This front panel carries a furnace's controls, near mains wiring. It leans back 12° between posts 307 mm apart. Datum: middle of its lower edge, front face; (right, up) in mm. A rail's lip lies 101 up.

- Two brackets, 22 behind: 4 mm holes at (±137, 10) and (±137, 90).
- Circuit board, 15 behind: holes at (-137, 48), (-33, 80), (19, 80), (71, 80), (19, 20), (71, 20).
- Display, 83 x 66, at (-83, 48.5), under a flush pane, 88 x 71 x 0.5.
- Four 16 mm keys, 69 up, from -17.45 at 24.3 pitch. Each has a flange behind the panel with a flat 8.4 above its centre, and must not turn.
- Dial shaft, 6 mm, at (19, 40.5), pushed with 8 N.
- USB socket at (-136, 68): its flap needs a window 8 x 15.5, and a 2.9 hole 14 above.

We make 1,500 a year.

Ten screw points at two depths, plus windows and key guides, would take many pieces in sheet metal. One moulding holds them all, and 1,500 a year can carry its tool. PC-ABS V0 is stiff and puts itself out, which matters near mains wiring.

The panel is 305 x 100 mm, so 1 mm stays free at each post. Its face is 2.5 mm thick, with a rim of about 2 mm to a depth of 9 mm for stiffness. Rim and ribs have 1° of draft.

Four bosses reach 22 mm back to the brackets and six reach 15 mm to the board. They are cored, because solid ones would leave sink marks on the front. Coring up to the face would still be likely to leave faint marks: at the foot their wall is 2.3 mm thick, 92% of the face, where about 60%, or 1.5 mm, is the usual limit. So a groove 1 mm wide and 0.8 mm deep runs round each boss in the back of the face, and each bore runs 0.8 mm on into the face. That leaves 1.7 mm of face there. The largest circle that fits in the section where wall and face meet shrinks from 3.0 to 2.5 mm across, no more than the face itself, so the front has no thick spot to sink over. The bore of 2.9 to 2.6 mm takes 3.5 mm tapping screws.

A recess 0.5 mm deep lets the pane lie flush, on a ledge 2.2 mm wide. The key holes have 0.25 mm of play all round. Above each, a rib behind the face stands 0.2 mm from the key's flat and stops it turning. Six short ribs on the top edge stand 1 mm high, up to the level of the rail's lip.

CAD program (build123d, mm):

```python
"""Fascia."""

from build123d import *

FASCIA, FASCIA_WALL, FASCIA_SEAT = (305, 100, 9), 2.5, -22
SCREEN = (83, 66)
SCREEN_AT = (-83, 48.5)
PANE = (88, 71, 0.5)
DIAL_AT = (19, 40.5)
KEYS = [(DIAL_AT[0] + 24.3 * (k - 1.5), 69) for k in range(4)]
KEY_D = 16
USB_AT = (-136, 68)
USB_WINDOW = (8, 15.5)
FLAP_HINGE = 11.5
BOARD_TOP = -15
BOARD_HOLES = [(-137, 48), (-33, 80), (19, 80), (71, 80), (19, 20), (71, 20)]
BRACKET_X, BRACKET_HOLES = 137, (10, 90)
FASCIA_HOLES = [(x, y) for x in (-BRACKET_X, BRACKET_X) for y in BRACKET_HOLES]
KEY_FLAT = 8.4
GROOVE = 0.8  # depth in the face, round the bosses and in their bores
SIDES = (-1, 1)
UP = (Align.CENTER, Align.CENTER, Align.MIN)
CUT = Mode.SUBTRACT

w, h, rim = FASCIA
with BuildPart() as fascia:
    with BuildSketch():
        with Locations((0, h / 2)):
            RectangleRounded(w, h, 1.5)
    extrude(amount=-rim, taper=1)
    with BuildSketch(Plane.XY.offset(-rim)), Locations((0, h / 2)):
        RectangleRounded(w - 4, h - 4, 1)
    extrude(amount=rim - FASCIA_WALL, taper=1, mode=CUT)
    fillet(fascia.edges().group_by(Axis.Z)[-2], 0.7)
    with BuildSketch(), Locations(*[(s * x, h) for s in SIDES for x in (6, 129, 140)]):  # ribs under the rail's lip
        Rectangle(3, 2)
    extrude(amount=-3, taper=1)
    with BuildSketch(Plane.XY.offset(-FASCIA_WALL)), Locations(*[(x, y + KEY_FLAT + 0.2) for x, y in KEYS]):  # ribs keep the keys upright
        Rectangle(10, 1.4, align=(Align.CENTER, Align.MIN))
    extrude(amount=-2.2, taper=1)
    with BuildSketch(), Locations(SCREEN_AT):  # the pane lies flush
        RectangleRounded(PANE[0] + 0.4, PANE[1] + 0.4, 1)
    extrude(amount=-PANE[2], mode=CUT)
    for spots, seat in ((FASCIA_HOLES, FASCIA_SEAT), (BOARD_HOLES, BOARD_TOP)):  # bosses
        with Locations(*[(x, y, -FASCIA_WALL) for x, y in spots]):  # grooves keep sink marks off the front
            Cone(4.62, 4.6, GROOVE, align=UP, mode=CUT)
        with Locations(*[(x, y, seat) for x, y in spots]):  # boss and bore run on to the groove's floor
            Cone(3.3, 3.6, GROOVE - FASCIA_WALL - seat, align=UP)
            Cone(1.45, 1.3, GROOVE - FASCIA_WALL - seat, align=UP, mode=CUT)
    with BuildSketch():
        with Locations(SCREEN_AT):
            Rectangle(SCREEN[0] + 1, SCREEN[1] + 1)
        with Locations(*KEYS):
            Circle(KEY_D / 2 + 0.25)
        with Locations(DIAL_AT):
            Circle(6.5)
        with Locations(USB_AT):  # USB-A socket
            RectangleRounded(*USB_WINDOW, 1)
            with Locations((0, FLAP_HINGE + 2.5)):
                Circle(1.45)
    extrude(amount=-FASCIA_WALL, mode=CUT)

result = fascia.part
```
